Inside a hand-held electronic pipette's grip, this part keeps tip module, piston drive and motor in line and guides the tip ejector; 20,000 are needed a year. In mm from the axis (x right, y back) and the module's shoulder (z 0), it meets the module's spigot, 10.34 across, tapering to 9.82 at z 30 and running on to z 38.5; the motor at z 71.2, pilot 8, screws at x ±12.5; two shells there, screws at (±13.3, −5) and (±11, 8.9); the grip, screws at x ±8.5, with two splines at the deck, 1.4 wide, that reach in to x ±15.2; a sensor at y 6.5, z 43.7, screws at x ±7.75; the sensor's and the trigger's leads, five, 0.7 thick, which pass the deck's back at y 13.5, within x ±3; the drive nut's 2.2 wide front key, sweeping z 41.2 to 65.5; an ejector plate, x −4.7 to 8.8, y −6.4 to −9, sliding 14, and its button's skirt, which passes the deck's front outside radius 14.5; a 12-tooth, module 0.9 pinion, profile shift 0.35, rolling from z 47 to 40 on fixed teeth at x −5.4, and the arm that carries it, x −4.7 to 2.4, sliding 7 in the plate's plane; and a cover over these at y −9.2, screws at x −7.15, z 26.5 and 33. Tips go on with 20 N, the teeth take 45 N, and the grip's bore narrows from 33.2 to 25.

Module, nut and motor must share one axis. A split body would put a seam between them, so one moulding in PA6-GF30 carries all three. It is a channel with a 2 mm web in front, 0.9 mm where the socket cuts into it, and side walls of about 1.7 mm, open to the back so that the nut can be laid in.

- The socket is 30 mm long and 0.1 mm a side wider than the spigot. Three crush ribs take up that play.
- A slot 2.4 mm wide and 24.3 mm long guides the key, and its ends stop the nut.
- Two rails 13.7 mm apart guide the 13.5 mm plate.
- The fixed rack is moulded on. With 45 N at its tip, a tooth sees 45 × 2.03 / (3.8 × 2.16² / 6) = 31 MPa.

The tool opens front to back, along channel and teeth. One slide forms the deck and its holes, another the socket.

CAD program (CadQuery, mm):

```python
"""Chassis. An open channel: module socket below, motor deck above, fixed rack and ejector guides in front.

Heights are measured from the end of the tip: the module's shoulder, z 0 in the brief, is at SOCKET_Z = 168 here.
"""

import math
import cadquery as cq

DRAFT = 0.6
PLAY = 0.2
LEAN = math.tan(math.radians(DRAFT))
PILOT_D = 1.8
CLEAR_D = 2.4
BOSS_D = 4.6
CONE_TOP = 206.5
SOCKET_Z = 168
SOCKET_R = 5.27
STEADY_Z = 195
BULKHEAD_T = 3
PISTON_L = 52.5
PISTON_Z = 130.2
BLOW_OUT = 2.5
STROKE = 15.8
SLIDER_Z = PISTON_Z + PISTON_L
NUT_Z = 29
NUT_L = 6
KEY_W = 2.2
MOTOR_PILOT = 8
SENSOR_Z = SLIDER_Z + NUT_Z
DECK, DECK_T, DECK_R = 239.2, 2.1, 16.35
WEB_FRONT, WEB_BACK, CHANNEL_BACK = -6.2, -4.2, 6.5
CHANNEL = [(7.7, SOCKET_Z - 1), (7.7, 177.5), (10.3, 182), (10.3, DECK - 1)]
MOTOR_SCREWS, GRIP_SCREWS = [(-12.5, 0), (12.5, 0)], [(-8.5, 0), (8.5, 0)]
FRONT_SCREWS, REAR_SCREWS = [(-13.3, -5), (13.3, -5)], [(-11, 8.9), (11, 8.9)]
SENSOR_SCREWS = [(-7.75, SENSOR_Z), (7.75, SENSOR_Z)]
SPLINE_X, SPLINE_W = 15.2, 1.4  # two splines in the grip locate the deck
THUMB_TRAVEL, MODULE, TEETH, SHIFT, BACKLASH = 14, 0.9, 12, 0.35, 0.15
PITCH_R = MODULE * TEETH / 2
PINION_Z = 215
ARM_FRONT = -9
GEAR_FRONT = -13.2
RAIL_X = -4.8
RAIL_END = 182.5
RACK_BACK = 8.8
WING_Z = 232.7
COVER_SCREWS = [(-7.15, 194.5), (-7.15, 201)]
COVER_BACK = ARM_FRONT - PLAY
RECESS_R = 14.35


def both_sides(half):
    """A symmetric outline from its right half."""
    return [*half, *[(-x, *rest) for x, *rest in reversed(half) if x]]


def front_plane(y):
    """Seen from the front at this y; its normal points to the front."""
    return cq.Workplane("XZ", origin=(0, y, 0))


def level(z):
    return cq.Workplane("XY", origin=(0, 0, z))


def socket_r(z):
    return SOCKET_R - (z - SOCKET_Z) * math.tan(math.radians(0.5))


def rack(side, low, high, back):
    """A rack left (-1) or right (1) of the pinion, with a gap level with its centre; its corner is rounded off to clear skirt and grip."""
    pitch, datum = math.pi * MODULE, PITCH_R + SHIFT * MODULE
    tip, root = datum - MODULE, datum + 1.25 * MODULE
    half = lambda x: pitch / 4 - BACKLASH / 4 + (x - datum) * math.tan(math.radians(20))
    middles = [z for k in range(-4, 4) if low < (z := PINION_Z + (k + 0.5) * pitch) < high]
    teeth = [(x, z + way * half(x)) for z in middles for x, way in ((root, -1), (tip, -1), (tip, 1), (root, 1))]
    outline = [(RACK_BACK, high), (RACK_BACK, low), (root, low), *teeth, (root, high)]
    return (
        front_plane(back)
        .polyline([(side * x, z) for x, z in outline])
        .close()
        .extrude(back - GEAR_FRONT)
        .intersect(level(0).circle(RECESS_R).extrude(DECK))
    )


def socket_bore():
    """Three crush ribs take up the spigot's play."""
    top = CONE_TOP + 0.5
    bore = (
        cq.Workplane("XZ")
        .polyline([(0, SOCKET_Z), (SOCKET_R, SOCKET_Z), (socket_r(top), top), (0, top)])
        .close()
        .revolve(360, (0, 0, 0), (0, 1, 0))
        .rotate((0, 0, 0), (0, 0, 1), 90)
    )
    rib = (
        cq.Workplane("XY")
        .circle(0.6)
        .extrude(top - SOCKET_Z + 2)
        .rotate((0, 0, 0), (0, 1, 0), -0.5)
        .translate((SOCKET_R - PLAY / 2 + 0.61, 0, SOCKET_Z - 1))
    )
    for angle in (90, 210, 330):
        bore = bore.cut(rib.rotate((0, 0, 0), (0, 0, 1), angle))
    return bore


under, rail_front, rack_foot, landing = DECK - DECK_T, ARM_FRONT + PLAY, PINION_Z - 11.2, WING_Z - THUMB_TRAVEL

chassis = (
    cq.Workplane("YZ")
    .polyline(both_sides([(0, under), (18, under + 18 * LEAN), (18, DECK)]))
    .close()
    .extrude(DECK_R, both=True)
    .intersect(level(0).circle(DECK_R).extrude(DECK))
)
chassis = chassis.cut(
    level(DECK)
    .polyline(both_sides([(0, -14.2), (5, -13.3), (10, -10), (11.5, -8.3), (18, -8.3), (18, -18)]))  # room for the skirt
    .close()
    .extrude(-DECK_T - 1)
)
chassis = chassis.cut(
    level(DECK)
    .polyline(both_sides([(3.5, 10.5), (4.5, 18)]))  # way for the leads
    .close()
    .extrude(-DECK_T - 1)
)
chassis = chassis.cut(
    level(DECK).rarray(2 * SPLINE_X + 2, 1, 2, 1).rect(2.1, SPLINE_W + 0.1).extrude(-DECK_T - 1)
)

for reach in (WEB_FRONT, CHANNEL_BACK):
    chassis = chassis.union(
        cq.Workplane("XZ").polyline(both_sides(CHANNEL)).close().extrude(-reach, taper=DRAFT)
    )
chassis = chassis.cut(level(SOCKET_Z).rect(50, 50).extrude(-5))

# the channel's inside, below and above the steady
chassis = chassis.cut(
    front_plane(18)
    .polyline(both_sides([(6.2, SOCKET_Z + BULKHEAD_T), (6.2, 178), (8.7, 182.5), (8.7, STEADY_Z + PLAY)]))
    .close()
    .extrude(18 - WEB_BACK, taper=DRAFT)
)
chassis = chassis.cut(
    front_plane(18)
    .polyline(both_sides([(8.7, STEADY_Z + BULKHEAD_T - PLAY), (8.7, under + 0.3)]))
    .close()
    .extrude(18 - WEB_BACK, taper=DRAFT)
)

chassis = chassis.union(
    level(SOCKET_Z + 1)  # the socket's tube
    .polyline(both_sides([(6.5, WEB_BACK - 1), (6.4, 2.7), (2.7, 6.4)]))
    .close()
    .extrude(STEADY_Z - SOCKET_Z)
)
chassis = chassis.union(
    front_plane(CHANNEL_BACK)
    .pushPoints(SENSOR_SCREWS)
    .circle(BOSS_D / 2)
    .extrude(CHANNEL_BACK - WEB_BACK, taper=-DRAFT)
)
chassis = chassis.union(level(SOCKET_Z).pushPoints(GRIP_SCREWS).circle(BOSS_D / 2).extrude(8.5))
chassis = chassis.union(level(DECK).pushPoints(MOTOR_SCREWS).circle(BOSS_D / 2).extrude(-7.8))

# rails for the ejector plate and the pinion's arm, then the fixed rack's foot
rail_l = under + 1 - RAIL_END
chassis = chassis.union(
    front_plane(WEB_FRONT)
    .pushPoints([(RAIL_X - 0.6, RAIL_END + rail_l / 2), (RACK_BACK + 0.7, RAIL_END + rail_l / 2)])
    .rect(1.2, rail_l)
    .extrude(WEB_FRONT - rail_front)
)
chassis = chassis.union(
    front_plane(WEB_FRONT)
    .moveTo((RAIL_X - RACK_BACK) / 2, (rack_foot + landing) / 2)
    .rect(RACK_BACK + RAIL_X, landing - rack_foot)
    .extrude(WEB_FRONT - rail_front)
)
chassis = chassis.union(rack(-1, rack_foot, landing, rail_front))
chassis = chassis.union(
    front_plane(WEB_FRONT).pushPoints(COVER_SCREWS).circle(BOSS_D / 2).extrude(WEB_FRONT - COVER_BACK)
)

key_l = NUT_L + BLOW_OUT + STROKE
chassis = chassis.cut(
    front_plane(WEB_BACK)
    .moveTo(0, SLIDER_Z + NUT_Z + NUT_L + STROKE - key_l / 2)
    .rect(KEY_W + PLAY, key_l)
    .extrude(WEB_BACK - WEB_FRONT)
)
chassis = chassis.cut(socket_bore())
chassis = chassis.cut(
    front_plane(COVER_BACK).pushPoints(COVER_SCREWS).circle(PILOT_D / 2).extrude(COVER_BACK - WEB_BACK)
)
chassis = chassis.cut(level(DECK).circle((MOTOR_PILOT + PLAY) / 2).extrude(-DECK_T))
chassis = chassis.cut(level(DECK).pushPoints(MOTOR_SCREWS).circle(PILOT_D / 2).extrude(-6.6))
chassis = chassis.cut(
    level(DECK).pushPoints([*FRONT_SCREWS, *REAR_SCREWS]).circle(CLEAR_D / 2).extrude(-DECK_T)
)
chassis = chassis.cut(level(SOCKET_Z).pushPoints(GRIP_SCREWS).circle(PILOT_D / 2).extrude(7))
chassis = chassis.cut(front_plane(CHANNEL_BACK).pushPoints(SENSOR_SCREWS).circle(PILOT_D / 2).extrude(8))

result = chassis
```
